- Holds the small window of a thermal camera in a larger round seat.
- Datum: front face of the ring, on the optical axis.
- Window: germanium, 36 mm in diameter and 2 mm thick, brittle; it is bonded in from the front.
- Seat in the camera's front cap: 72.2 mm in diameter, 3 mm deep, with a 64 mm opening behind it.
- The camera needs a clear view of at least 28 mm through it.
- Front face flush with the seat's edge, so that water doesn't stand on it.
- Stray light and glints must be kept down.
- Outdoors, 0 to 40 °C.
- One a robot, 60 a year.

Germanium is dear and brittle, so the window stays small and a plain ring fills the rest of the seat. I turn it from 6061-T6 bar and part it off. Black anodising cuts the glints and resists weather.

The outside is 72 mm, which leaves 0.1 mm all round for sealant, and the thickness is the seat's 3 mm. From the front, a recess of 36.2 mm and 2 mm depth takes the window flush. That leaves a ledge behind it, 1 mm thick and 2 mm wide, which supports the glass all round and keeps 32 mm clear. The window rests on this ledge if something presses on it from outside. A 0.3 mm chamfer breaks the outer front edge.

The part in CadQuery (millimetres):

```python
"""Window ring."""

import cadquery as cq

WINDOW_D = 72
LENS_D, LENS_T = 36, 2  # the thermal camera's window, in a black ring

WINDOW_RING = [
    (LENS_D / 2 - 2, -3),
    (WINDOW_D / 2, -3),
    (WINDOW_D / 2, -0.3),
    (WINDOW_D / 2 - 0.3, 0),
    (LENS_D / 2 + 0.1, 0),
    (LENS_D / 2 + 0.1, -LENS_T),
    (LENS_D / 2 - 2, -LENS_T),
]

ring = cq.Workplane("XZ").polyline(WINDOW_RING).close().revolve(360, (0, 0, 0), (0, 1, 0))

result = ring
```
